This sheet is stacked 140 mm high to make the stator of an eight-pole, 3000 r/min servo motor, which works at 200 Hz; at 6,000 motors a year the sheet's thickness decides how many are needed. Measured from the axis, the rotor is 46.6 mm across and needs 0.5 mm of air all round, and the stack is shrunk into an 82 mm aluminium bore, where two 4 mm pins reach in to 39 mm radius at 180°. Twelve coils of 54 turns, 0.72 mm over the enamel, are wound in place by a needle that needs a free lane of 2.2 mm; the slots also hold liners 0.35 mm thick, and an insulator on each end of every tooth locates by a peg 1.3 mm along the tooth and 0.8 across, at 36.1 mm radius.

At 200 Hz thick sheet would waste power in eddy currents, so I take 0.35 mm electrical steel, M270-35A. That makes 400 sheets a motor and 2.4 million a year, which is work for a progressive die. A one-piece ring needs no joints.

The bore is 47.6 mm for the air gap. The teeth are 7 mm wide with parallel flanks, and the slot's mouth is 2.2 mm, as wide as the needle's lane. The yoke is about 4 mm deep behind the slots, more than the half tooth, 3.5 mm, whose flux it carries.

The peg's hole is 1.4 by 0.9 mm with its narrow side across the tooth, so it takes little of the iron's width. The notch for the pins is 4.1 mm wide and lies behind a tooth, where the yoke is deepest. The rim is 82.1 mm, ground in the stack, which leaves 0.1 mm for the shrink fit.

CAD program (CadQuery, mm):

```python
"""Lamination."""

import math
import cadquery as cq

FRAME = 90
STATOR_D = 82
PIN_D = 4
PIN_L = 6
SHEET_T = 0.35
STATOR_SHRINK, STATOR_BORE_D = 0.1, 47.6
NOTCH_W, NOTCH_FLOOR = PIN_D + 0.1, FRAME / 2 - PIN_L - 0.1  # along the stack, for the pins
TEETH, TOOTH_W = 12, 7
TOOTH_PITCH = 360 / TEETH
SLOT_MOUTH, SLOT_LIP = 2.2, 24.7  # a lane as wide as the mouth stays free between the coils, for the winding needle
TOOTH_TIP, TOOTH_ROOT, SLOT_R = 25.4, 36, 0.5  # along the tooth
PEG_AT = 36.1
PEG_HOLE = (1.4, 0.9)


def tan(degrees):
    return math.tan(math.radians(degrees))


def lane_edge(along):
    """How far from the middle of a tooth the needle's lane begins, at that distance along the tooth."""
    return along * tan(TOOTH_PITCH / 2) - SLOT_MOUTH / 2 / math.cos(math.radians(TOOTH_PITCH / 2))


def mirrored(side):
    """The corners of an outline that is even about X, from those of one side."""
    return side + [(x, -y) for x, y in side[::-1]]


def turned(x, y, degrees):
    """A point turned about the origin."""
    c, s = math.cos(math.radians(degrees)), math.sin(math.radians(degrees))
    return (x * c - y * s, x * s + y * c)


SLOT_SIDE = [  # of a slot that lies along +X: lip, both ends of the tooth's flank, and bottom
    (SLOT_LIP, -SLOT_MOUTH / 2),
    *[turned(x, y, -TOOTH_PITCH / 2) for x, y in ((TOOTH_TIP, TOOTH_W / 2), (TOOTH_ROOT, TOOTH_W / 2), (TOOTH_ROOT, lane_edge(TOOTH_ROOT)))]]


def slot_room():
    return (
        cq.Workplane("XY")
        .polyline(mirrored(SLOT_SIDE))
        .close()
        .extrude(SHEET_T)
        .edges("|Z")
        .filter(lambda e: abs(e.Center().y) > SLOT_MOUTH)
        .fillet(SLOT_R)
    )


def slot_mouth():
    return cq.Workplane("XY").center(SLOT_LIP, 0).rect(4, SLOT_MOUTH).extrude(SHEET_T)


slot = slot_room().union(slot_mouth()).val()
slots = (
    cq.Workplane("XY")
    .polarArray(0, TOOTH_PITCH / 2, 360, TEETH)
    .eachpoint(lambda loc: slot.moved(loc))
)
notch = (
    cq.Workplane("XY")
    .box(STATOR_D / 2 + 0.3 - NOTCH_FLOOR, NOTCH_W, SHEET_T, centered=(False, True, False))
    .translate((-STATOR_D / 2 - 0.3, 0, 0))
)

result = (
    cq.Workplane("XY")
    .circle((STATOR_D + STATOR_SHRINK) / 2)
    .circle(STATOR_BORE_D / 2)
    .polarArray(PEG_AT, 0, 360, TEETH)
    .rect(*PEG_HOLE)
    .extrude(SHEET_T)
    .cut(slots)
    .cut(notch)
)
```
